Design the piece that closes the end of a folded sheet-steel case and ties its front and back together.
- Case: 56 mm wide, 44 mm deep, 1.21 mm sheet, inside bend radius 1.2 mm. Its sheet stops 1.8 mm short of the finished end.
- Each side has a shallow groove from 19 to 28 mm behind the front.
- Two M3 screws come through the front, 20 mm either side of the middle and 31.5 mm from the finished end.
- One M4 screw comes through the back, on the middle and 31.5 mm from the finished end. It holds a hanging peg that may carry 100 N.
- Nobody can reach in with a nut.
- Half of the pieces then get a 14 mm cord hole in the middle, with flats 12.6 mm apart at front and back that keep the cord from twisting.
- 20,000 a year in all.

With no room for nuts, the piece has to bring its own threads. It is a plate with two legs folded into the case: a 48 mm wide flange behind the front sheet and a 17 mm tab behind the rear sheet. Both end 39 mm from the outside, 7.5 mm past the screws.

At 20,000 a year a stamping die is worthwhile, and the cord hole is one more punch in it. The material is 1.52 mm DC01 steel, powder coated. Collars drawn 1.2 mm high make 2.7 mm of thread, 0.9 of the diameter for M3 and 0.7 for M4.

The 48 mm flange stays clear of the case's inside bends. Slots 1.6 mm wide beside each fold keep the bend from tearing the plate's edge. The legs' end corners are cut 1.5 mm to lead them in, and notches in the sides carry the grooves through.

The part in CadQuery (millimetres):

```python
"""Foot plate."""

import cadquery as cq

LENGTH, WIDTH, DEPTH = 1619, 56, 44
SHEET = 1.21
PLATE, PLATE_R = 1.52, 1.5
GROOVE = (19, 28)  # along each side of the case, from here to here behind its front
PEG_Z = 778
END_SCREW_X = 20
COLLAR = 1.2  # drawn and tapped collars, about as high as the holes' metal gives: threads of 0.7 to 0.9 d
FLANGE_W, TAB_W, FLANGE_L = 48, 17, 39  # the end plates' flanges inside the case
RELIEF_W, RELIEF_L, NOTCH, CORNER_R = 1.6, 5.2, 2.4, 0.75


def mirrored(half):
    """A whole line of points from its right half."""
    return [(-x, y) for x, y in reversed(half)] + half


def folded(width):
    """A bent flange at the front edge, with its strip of the plate."""
    return (
        cq.Workplane("YZ")
        .moveTo(DEPTH / 2, 0)
        .lineTo(BEND_END, 0)
        .tangentArcPoint((SHEET, -PLATE - PLATE_R), relative=False)
        .lineTo(SHEET, -FLANGE_L)
        .lineTo(SHEET + PLATE, -FLANGE_L)
        .lineTo(SHEET + PLATE, -PLATE - PLATE_R)
        .tangentArcPoint((BEND_END, -PLATE), relative=False)
        .lineTo(DEPTH / 2, -PLATE)
        .close()
        .extrude(width / 2, both=True)
    )


def tapped_collar(body, plane, points, d, thickness):
    """The body with a drawn collar on the sheet at each point of the plane."""
    collars = cq.Workplane(plane).pushPoints(points).circle((d + thickness) / 2).extrude(COLLAR)
    holes = (
        cq.Workplane(plane)
        .workplane(offset=COLLAR)
        .pushPoints(points)
        .circle(d / 2)
        .extrude(-(COLLAR + thickness))
    )
    return body.union(collars).cut(holes)


PEG_DROP = LENGTH / 2 - PEG_Z
BEND_END = SHEET + PLATE + PLATE_R
PLATE_HALF = [(FLANGE_W / 2, BEND_END), (FLANGE_W / 2, RELIEF_L), (FLANGE_W / 2 + RELIEF_W, RELIEF_L), (FLANGE_W / 2 + RELIEF_W, 0), (WIDTH / 2, 0),
              (WIDTH / 2, GROOVE[0]), (WIDTH / 2 - NOTCH, GROOVE[0]), (WIDTH / 2 - NOTCH, GROOVE[1]), (WIDTH / 2, GROOVE[1]),
              (WIDTH / 2, DEPTH), (TAB_W / 2 + RELIEF_W, DEPTH), (TAB_W / 2 + RELIEF_W, DEPTH - RELIEF_L), (TAB_W / 2, DEPTH - RELIEF_L),
              (TAB_W / 2, DEPTH - BEND_END)]
FLANGE_CHAMFER = 1.5

plate = (
    cq.Workplane("XY")
    .polyline(mirrored(PLATE_HALF))
    .close()
    .extrude(-PLATE)
    .edges("|Z")
    .filter(lambda e: abs(abs(e.Center().y - DEPTH / 2) - DEPTH / 2 + BEND_END) > 0.1)
    .fillet(CORNER_R)
)
plate = (
    plate.union(folded(FLANGE_W))
    .union(folded(TAB_W).mirror("XZ", (0, DEPTH / 2, 0)))
    .edges("|Y and <Z")
    .chamfer(FLANGE_CHAMFER)
)

front = cq.Plane(origin=(0, SHEET + PLATE, -PEG_DROP), xDir=(1, 0, 0), normal=(0, 1, 0))
back = cq.Plane(origin=(0, DEPTH - SHEET - PLATE, -PEG_DROP), xDir=(1, 0, 0), normal=(0, -1, 0))
plate = tapped_collar(plate, front, [(-END_SCREW_X, 0), (END_SCREW_X, 0)], 3, PLATE)
plate = tapped_collar(plate, back, [(0, 0)], 4, PLATE)

result = plate
```
